A lift drive of 27 kg stands on a welded steel shelf, and this part joins that shelf to a gantry's carriage plate. Datum is the middle of the shelf's top edge. The shelf is 150 mm wide and 12 mm thick, with two 8 mm ribs under its sides that reach 104 mm down. The drive's weight acts about 215 mm in front of the carriage plate, and its body stays at least 60 mm away from it. The carriage plate is free from 112 mm left to 83 mm right and from 111 mm below to 90 mm above, and can take M10 threads there, except at four guide block screws. These stand 38 mm left and 14 mm right, 67 mm below and 5 mm above, with their heads sunk 1 mm under the face in 18 mm counterbores. The drive's peak torque is 526 N·m about the shelf's top edge. 60 a year are built.

Torque and weight together try to tear the shelf off: 526 + 265 x 0.215 = 583 N·m. Two rows of M10 screws, 150 mm apart, turn that into 3.9 kN a row. The upper row stands 61 mm above the shelf, so the plate bends there at 3,900 x 61 x 6 / (190 x 12²) = 52 MPa. That suits 12 mm S235.

The plate is 190 mm square and sits off-centre, 110 mm to the left and 80 mm to the right, because the carriage plate ends on the right. The left screws, at −93 mm, lie outside the rib; the right ones, at 45 mm, lie inside the other rib, where a key still reaches them.

Laser cutting makes the outline, and the four 11 mm holes are drilled.

The model, in CadQuery:

```python
"""Shelf back. The origin lies on the carriage plate's face, 12 mm behind the shelf's top edge; the shelf runs toward -y."""

import cadquery as cq


def grid(us, vs):
    return [(u, v) for u in us for v in vs]


CLEAR = {4: 4.5, 5: 5.5, 6: 6.6, 8: 9, 10: 11, 12: 13.5, 16: 17.5}
SHELF_T = 12
SHELF_BACK_X, SHELF_BACK_Z, SHELF_SCREWS = (-110, 80), (-109, 81), grid((-93, 45), (-89, 61))


def make_shelf_back():
    return (
        cq.Workplane("XZ")
        .moveTo(sum(SHELF_BACK_X) / 2, sum(SHELF_BACK_Z) / 2)
        .rect(SHELF_BACK_X[1] - SHELF_BACK_X[0], SHELF_BACK_Z[1] - SHELF_BACK_Z[0])
        .extrude(SHELF_T)
        .edges("|Y")
        .fillet(5)
        .pushPoints(SHELF_SCREWS)
        .circle(CLEAR[10] / 2)
        .cutThruAll()
    )


result = make_shelf_back()
```
